An electric motor drives an aircraft propeller directly. Its rotating bell and the propeller need a common shaft. Heights in mm from the motor's mounting face.

- Two 6801 bearings (12 bore, 5 wide) occupy 3 to 8 and 23 to 28. Only their inner rings, up to 14.8 across, may be touched. A loose aluminium spacer, 12.2 bore and 14.8 across, fills the 15 between the inner rings and passes the cap's clamping force from one to the other.
- The aluminium bell has a 12 bore from 30 to 40 and must sit tight and true.
- The propeller, bore 10, lies on the bell from 40 to 49.7. It is screwed to the bell, which takes the 3.6 N m of torque.
- A cap below clamps the inner rings; a plate above clamps the propeller. Each is held by a central M4 screw.
- Thrust: 98 N upward, at up to 2,940 rpm.
- Rain. 400 shafts a year.

Because the torque goes straight from bell to propeller, the shaft only has to centre things and hold them together axially. One turned piece of 303 stainless does that, with all seats cut about one axis.

From below it has a 12 mm journal for both bearings, then a collar 14.8 mm in diameter and 2 mm thick. The collar spaces the bell from the upper inner ring without reaching its shield. Above it a 12.04 mm seat presses into the bell, and a 9.95 mm pilot centres the propeller.

The ends stop short on purpose: 0.3 mm inside the lower ring and 0.2 mm below the propeller's top. Cap and plate then clamp those parts and not the shaft. M4 threads 10 mm deep take both screws; 98 N on one is about 11 MPa. A 3.3 mm bore joins them and saves a little weight.

The model, in build123d:

```python
"""Motor shaft."""

from build123d import *

LEAD_IN = 0.4
BEARING_ID = 12
BEARING_W = 5
BEARING_ZS = (3, 23)
INNER_RING_D = 14.8
TOWER_Z = BEARING_ZS[1] + BEARING_W
BELL_TOP = 40
BELL_SEAT_Z = TOWER_Z + 2
PROP_HUB_T = 9.7
PROP_BORE = 10
UP = (0, 0, 1)
DOWN = (0, 0, -1)
BASED = (Align.CENTER, Align.CENTER, Align.MIN)
CUT = Mode.SUBTRACT


def facing(at, way):
    return Location(Plane(at, z_dir=way))


def rod(d, length, at, way=UP, mode=Mode.ADD):
    with Locations(facing(at, way)):
        Cylinder(d / 2, length, align=BASED, mode=mode)


def drill(d, depth, at, way=DOWN):
    rod(d, depth, at, way, CUT)


def shape(points, mode=Mode.ADD):
    area = sum(a[0] * b[1] - a[1] * b[0] for a, b in zip(points, [*points[1:], points[0]]))
    Polygon(*(points if area > 0 else points[::-1]), align=None, mode=mode)


def turned(*profile):
    """Revolves (radius, z) points about z into the open part."""
    with BuildSketch(Plane.XZ) as section:
        shape(list(profile))
    revolve(section.sketch, Axis.Z)


SHAFT_ZS, SHAFT_BORE = (BEARING_ZS[0] + 0.3, BELL_TOP + PROP_HUB_T - 0.2), 3.3

# Journal 12 for two 6801 bearings, press seat for the bell, pilot for the propeller's 10 bore
(low, high), r, press, pilot, c = SHAFT_ZS, BEARING_ID / 2, BEARING_ID / 2 + 0.02, (PROP_BORE - 0.05) / 2, LEAD_IN
with BuildPart() as shaft:
    turned((SHAFT_BORE / 2, low), (r - c, low), (r, low + c), (r, TOWER_Z), (INNER_RING_D / 2, TOWER_Z), (INNER_RING_D / 2, BELL_SEAT_Z), (press, BELL_SEAT_Z), (press, BELL_TOP - 0.2 - c),
           (press - c, BELL_TOP - 0.2), (pilot, BELL_TOP - 0.2), (pilot, high - c), (pilot - c, high), (SHAFT_BORE / 2, high))
    drill(4, 10, (0, 0, low), UP)
    drill(4, 10, (0, 0, high))

result = shaft.part
```
